- Turns the spline nut of a robot's tool shaft, four times slower than an 18-tooth pulley beside it.
- Belt: GT3, 3 mm pitch, 15 mm wide, its middle 18 mm above the nut's seating face (the datum). The small pulley has flanges.
- Nut: 39.96 mm across, end face at 17 mm, six M4 threads on a 31 mm circle, 11 mm deep.
- A 20 mm shaft slides through the middle.
- Fixed screw heads round the nut reach 8.2 mm above the datum. Another pulley turns above 31 mm.
- Torque 12 N m at peak; 200 rpm.
- 1,000 a year; dry, under a cover.

Four to one on 18 teeth makes 72. Toothed bar in 6061 can be bought, so the blank is sawn from it and no teeth are cut; only the seat and the bore are turned, true to the teeth.

The pulley is 19 mm wide, from 9 to 28 mm above the datum. That clears the fixed heads by 0.8 mm and the upper pulley by 3 mm. The belt has 1.5 mm to spare below and 2.5 mm above, and the small pulley's flanges guide it, so none are needed here.

A 40 mm seat, 8 mm deep, centres it on the nut. An 11 mm web takes six M4 screws with their heads sunk 4.2 mm. At 12 N m they share 12 / 0.0155 = 774 N, or 129 N each, which friction carries. The 21.5 mm bore leaves the shaft 0.75 mm all round.

The model, in CadQuery:

```python
"""Spline pulley. Origin on its axis, in its lower face, which lies 9 mm above the datum; z points up."""

import math
import cadquery as cq

LEAD_IN = 0.5  # chamfer of seats and spigots
CLEAR = {3: 3.4, 4: 4.5, 5: 5.5, 6: 6.6, 8: 9}
BELT_PITCH = 3
BELT_LAND = 0.38
BELT_TOOTH = 1.14
TOOTH_R = 0.9
TIP_ROUND = 0.25
SECOND_BELT = dict(small=18, large=72, teeth=100, width=15, z=52)
QUILL_D = 20
NUT_D = 40
NUT_CIRCLE = 31
NUT_SCREWS = 6
PULLEY_WEB = 11
SPLINE_PULLEY_SINK = 8


def polar(radius, degrees):
    return (radius * math.cos(math.radians(degrees)), radius * math.sin(math.radians(degrees)))


def turned(*profile):
    """A solid of revolution about z, from points (radius, z)."""
    return cq.Workplane("XZ").polyline(profile).close().revolve(360, (0, 0), (0, 1))


def pitch_radius(teeth):
    return teeth * BELT_PITCH / (2 * math.pi)


def tip_radius(teeth):
    return pitch_radius(teeth) - BELT_LAND


def toothed(teeth):
    """A pulley's section: round grooves that the belt's teeth fill, between rounded tips."""
    tip, floor = tip_radius(teeth), tip_radius(teeth) - BELT_TOOTH
    groove, corner = cq.Vector(floor + TOOTH_R, 0), tip - TIP_ROUND
    angle = math.degrees(math.acos((groove.x**2 + corner**2 - (TOOTH_R + TIP_ROUND) ** 2) / (2 * groove.x * corner)))
    centre = cq.Vector(*polar(corner, angle))
    inward = (groove - centre).normalized()
    x, y, _ = (groove - inward * TOOTH_R).toTuple()
    mx, my, _ = (centre + (inward + centre.normalized()).normalized() * TIP_ROUND).toTuple()
    tooth = [
        ((mx, -my), (x, -y)),
        ((floor, 0), (x, y)),
        ((mx, my), polar(tip, angle)),
        (polar(tip, 180 / teeth), polar(tip, 360 / teeth - angle)),
    ]

    def turn(point, degrees):
        return polar(math.hypot(*point), math.degrees(math.atan2(point[1], point[0])) + degrees)

    section = cq.Workplane("XY").moveTo(*polar(tip, -angle))
    for k in range(teeth):
        for middle, end in tooth:
            section = section.threePointArc(turn(middle, 360 * k / teeth), turn(end, 360 * k / teeth))
    return section.close()


teeth = SECOND_BELT["large"]
sink = SPLINE_PULLEY_SINK

bore, seat, width = QUILL_D / 2 + 0.75, NUT_D / 2, sink + PULLEY_WEB
pulley = (
    toothed(teeth)
    .extrude(width)
    .cut(turned((0, 0), (seat + LEAD_IN, 0), (seat, LEAD_IN), (seat, sink), (bore, sink), (bore, width), (0, width)))
)

# screw holes with head seats
head = 4.2
result = (
    pulley.faces(">Z")
    .workplane(origin=(0, 0, width))
    .polarArray(NUT_CIRCLE / 2, 0, 360, NUT_SCREWS)
    .cboreHole(CLEAR[4], 7.5, head)
)
```
